Four of these parts pull the front of an air cylinder's body toward its pivot block. Lengths run from the flat floor of a blind hole in that block: the hole is 17.7 mm deep, drilled 6.9 mm, and tapped 5/16-24 for the outer 16 mm. The part then passes through 8.33 mm holes in two steel plates and ends in a 5/16-24 nut, 6.75 mm thick, which seats 198.7 mm from the floor. Tightening the nut to 20 N m pulls 12.6 kN; air adds at most 872 N. The depth in the block must be repeatable, and every thread of the nut filled. Production takes 1,200 a year.

Steady tension on a 5/16-24 thread is the main load: 12,600/37.4 = 337 MPa. I use 42CrMo4 bar with at least 690 MPa yield, turned and threaded at both ends.

A plain rod would stop wherever its thread jammed in the tap's run-out. This one ends in a dog point, 6.35 mm in diameter and 5 mm long, which goes down the drilled hole and seats on its floor. The rod's thread then starts 5.8 mm from the floor, clear of the run-out, with 11.9 mm engaged.

The length is 206.4 mm: 198.7 mm to the nut's seat, 6.75 mm of nut and 1 mm beyond. The 0.8 mm end chamfer lies within that last millimetre, so the nut is full and little stands out.

CAD program (CadQuery, mm):

```python
"""Front tie rod."""

import cadquery as cq

IN = 25.4
LEAD_IN = 0.3
TIE_D = 5 / 16 * IN
TIE_CHAMFER = 0.8
TIE_ENGAGED = 0.5 * IN
DOG_D = 0.25 * IN  # the rod's dog point seats on the hole's flat floor, before its thread meets the tap's run-out
DOG_L = 5
TIE_SEAT_DEPTH = TIE_ENGAGED + DOG_L
NUT_T = 17 / 64 * IN
FRONT_PROUD = 1  # beyond the nut, most of it the chamfer
TRUNNION_XI = 9.25 * IN  # from the middle of the pivot block to the front end of the cylinder's retracted piston rod
TRUNNION_T = 1.5 * IN
ROD_OUT = 1.375 * IN  # from the outer plate's front face to that same end
HEAD_X = TRUNNION_XI - ROD_OUT  # the outer plate's front face, where the nut seats, from the middle of the pivot block
TIE_X = TRUNNION_T / 2 - TIE_SEAT_DEPTH
FRONT_TIE_L = HEAD_X + NUT_T + FRONT_PROUD - TIE_X


def section(*points, plane="XZ"):
    """Half section of a round feature, from (diameter, height) points."""
    return cq.Workplane(plane).polyline([(d / 2, z) for d, z in points]).close()


length = FRONT_TIE_L

result = (
    section((0, 0), (DOG_D, 0), (DOG_D, DOG_L), (TIE_D, DOG_L + (TIE_D - DOG_D) / 2), (TIE_D, length), (0, length))
    .revolve(360, (0, 0), (0, 1))
    .faces("<Z").edges().chamfer(LEAD_IN)
    .faces(">Z").edges().chamfer(TIE_CHAMFER)
)
```
